The front end of a crawler's side frame is slotted from above so that the idler can slide in it, and this part stiffens the wall that is left on the side toward the middle of the chassis. Counting back from the frame's front end, the slot is 465 mm long, a crossbeam's mounting plate begins at 470 on the outside of the wall, and the idler's axis lies 55 from the end when the chain is worn; the wall is 7.9 thick and 214 high, stiffened along its top by 75 mm of roof beside the slot and along its bottom by a 50 × 16 bar. In a turn the ground drags sideways on the track and the idler passes about 4 kN to the wall through two guide bars inside it, 25 thick, 340 long and 95 apart between centres. Two parts go on each wall, 160 a year.

The guides push on the middle of a thin wall, away from its stiffened edges. At 320 mm from the front end the 4 kN has a lever of 265, so 1.06 kN m. Two ribs standing 45 mm out take that at about 60 MPa without help from the edges; farther back, where the ribs run down, the edges carry it.

Each rib is 12.7 mm S355, laser cut and set on edge outside the wall. The pair stands 100 mm apart, so each lies behind a guide bar and takes its push directly.

It is 430 mm long, which covers the guides and stops 40 short of the crossbeam's plate, with room to weld. Over the last 110 mm the height falls from 45 to 12, so the stiffness fades into the wall and does not end at a hard step. The front corner is rounded to 10 mm.

The model, in FreeCAD:

```python
"""Inner rib."""

import FreeCAD as App
import Part
from FreeCAD import Vector

T13 = 12.7
RIB_W = 45
RIB_TAPER = 110
INNER_RIB_L = 430

length = INNER_RIB_L

outline = Part.makePolygon([
    Vector(0, 0, 0),
    Vector(0, RIB_W, 0),
    Vector(RIB_TAPER - length, RIB_W, 0),
    Vector(-length, 12, 0),
    Vector(-length, 0, 0),
    Vector(0, 0, 0),
])
rib = Part.Face(outline).extrude(Vector(0, 0, T13))

corner = Vector(0, RIB_W, T13 / 2)
rib = rib.makeFillet(10, [e for e in rib.Edges if e.CenterOfMass.distanceToPoint(corner) < 0.01])

result = rib
Part.show(result)
```
